Two upright frames move apart by hand, each between 95 and 495 mm from a machine's middle, and a scissor cross keeps them centred. This part guides the cross's rollers on one frame's sloping rear edge. Measured along its slope, the edge runs from 90 to 1,036, is 20 mm wide, and is tapped M6 every 220 mm from 120 to 1,000. The cross turns on a pivot in the machine's middle, level with 535 on that edge. Its bars reach 480 mm from pivot to roller. The rollers are ball bearings, 22 mm across and 7 wide, and run on a line 26 mm inward of the frame's middle plane; their screw heads stand out underneath. The part should also end the travel both ways. Outdoor use; four a year.

With the frame at 95 the roller's line is 69 mm from the middle, so the rollers lie √(480² − 69²) = 475 mm up and down from the pivot. At 495 they lie √(480² − 469²) = 102 mm away. Two straight slots between these places guide them, and the slots' ends stop the frame without any extra piece. The inner stop needs fitting. With the frame near 95 a roller moves only 69 / 475 = 0.145 mm along its slot for each mm of the frame. The end of a full-length slot would leave it 0.15 mm, but the screw holes let the plate sit 0.3 mm off, and the laser can add 0.2. The frame could then stop (0.5 − 0.15) / 0.145 = 2.4 mm short of 95. So the slots' outer ends are drawn 1 mm short, which leaves at least 1 − 0.15 − 0.5 = 0.35 mm to file off. On assembly, with the plate's screws tight, they are filed until the frame just reaches 95.

The slots are 22.3 mm wide, which gives the rollers 0.3 of play. They begin 5 mm inside the frame's face, so roller and screw head pass beside the frame.

A plate of 10 mm 6061-T6 is thicker than the 7 mm rollers and stiff enough for hand loads. It is 68 wide: 18 mm outward of the frame's middle, and 50 inward, where 13 mm of metal are left beyond the slots. Five M6 screws hold it on the edge.

It is laser cut and drilled in a jig. With plain holes it can be turned over, so one piece fits left and right. It is anodised; the filed ends stay bare, which 6061 stands outdoors.

The part in CadQuery (millimetres):

```python
"""Track. Lies on a frame's sloping back; y points inward. The ends of its slots stop the width setting."""

import math
import cadquery as cq


def sin(degrees):
    return math.sin(math.radians(degrees))


CLEARANCE = {3: 3.4, 4: 4.5, 5: 5.5, 6: 6.6, 8: 9, 10: 11, 12: 13.5, 16: 17.5, 20: 22}
TOP_T = 20
WIDE_RAIL = dict(width=23, height=22, top=40, gap=5.5, across=48, along=84, holes=35, length=1200, pitch=60, screw=6, sunk=9)  # size 25
RAIL_SEAT = 2
FRAME_RANGE = (95, 495)
SHOE_FLOOR = 20
SHOE_Z = TOP_T - RAIL_SEAT + WIDE_RAIL["top"]
FRAME_Z = SHOE_Z + SHOE_FLOOR
FRAME_TOP = 975
SLOPE = 60
SLOPE_L = (FRAME_TOP - FRAME_Z) / sin(SLOPE)
TRACK_T, TRACK_Y, TRACK_OVER, TRACK_IN, TRACK_SCREWS = 10, (-18, 50), 20, 26, range(120, 1001, 220)
CROSS_AT = 535
CROSS_HALF = 480
ROLLER = dict(bore=8, inner=12.5, outside=22, width=7)
TRACK_PLAY = 0.3
TRACK_STOCK = 1  # left at the slots' outer ends, and filed on assembly until the frame just reaches 95


def cross_reach(frame_y):
    """How far up and down the slope the ends of the cross lie."""
    return math.sqrt(CROSS_HALF**2 - (frame_y - TRACK_IN) ** 2)


far, near = map(cross_reach, FRAME_RANGE)
far -= TRACK_STOCK
slot_width = ROLLER["outside"] + TRACK_PLAY

result = (
    cq.Workplane("XY")
    .box(SLOPE_L + TRACK_OVER - 15, TRACK_Y[1] - TRACK_Y[0], TRACK_T, centered=False)
    .translate((15, TRACK_Y[0], 0))
    .edges("|Z")
    .fillet(5)
    .faces(">Z")
    .workplane(origin=(0, 0, 0))
    .pushPoints([(s, 0) for s in TRACK_SCREWS])
    .hole(CLEARANCE[6])
    .pushPoints([(CROSS_AT + side * (far + near) / 2, TRACK_IN) for side in (1, -1)])
    .slot2D(far - near + slot_width, slot_width)
    .cutThruAll()
)
```
